Small quadcopters land hard and slide on tables. This foot covers the end of each plastic leg, softens the landing and stops the sliding.
- Leg end: upright, oval, 1.6 x 2.4 mm at its tip, which is 2.2 mm above the floor, growing to 2.0 x 3.2 mm at 9 mm above the floor
- The leg is free up to 15 mm above the floor
- Craft: 50 g on four feet; one foot may land first
- Pushed on by hand, and must stay on in flight
- 240,000 a year

It has to be soft, grip the floor and hold itself on, so I choose a thermoplastic elastomer, moulded over a core pin in the shape of the leg. The socket follows the leg's oval but is 0.12 mm smaller all round. The stretched wall then holds the foot without glue or a barb, and the oval keeps it from turning.

The foot is 9 mm high, which gives nearly 7 mm of grip on the leg. The wall is about 0.85 mm, thin enough to stretch over by hand. Below the leg's tip 2.2 mm of solid rubber takes the landing. The sole is rounded, so a foot that lands at an angle rolls onto its base instead of catching an edge.

CAD program (CadQuery, mm):

```python
"""Foot."""

import cadquery as cq

LEG = [(2.2, 4.2, 0.8, 1.2), (9, 4.2, 1, 1.6), (19, 4, 1.4, 2), (32, 3.7, 1.9, 2.4), (44, 3.3, 2.8, 3.1)]  # z, x from the motor, half sizes
FOOT = [(0, 0.6, 0.9), (0.3, 1.05, 1.4), (0.9, 1.35, 1.7), (1.8, 1.5, 1.9), (3, 1.6, 2), (5, 1.65, 2.1), (7, 1.7, 2.2), (9, 1.75, 2.3)]  # z, half sizes
FOOT_GRIP = 0.12  # by which a foot is stretched on its leg, all round


def ellipses(rows):
    """A solid through level ellipses: z, x of the centre, half sizes."""
    return cq.Solid.makeLoft(
        [
            cq.Wire.makeEllipse(b, a, cq.Vector(x, 0, z), cq.Vector(0, 0, 1), cq.Vector(0, 1, 0))
            for z, x, a, b in rows
        ]
    )


foot = cq.Workplane(obj=ellipses([(z, 0, a, b) for z, a, b in FOOT])).cut(
    cq.Workplane(obj=ellipses([(z, x - LEG[0][1], a - FOOT_GRIP, b - FOOT_GRIP) for z, x, a, b in LEG]))
)

result = foot
```
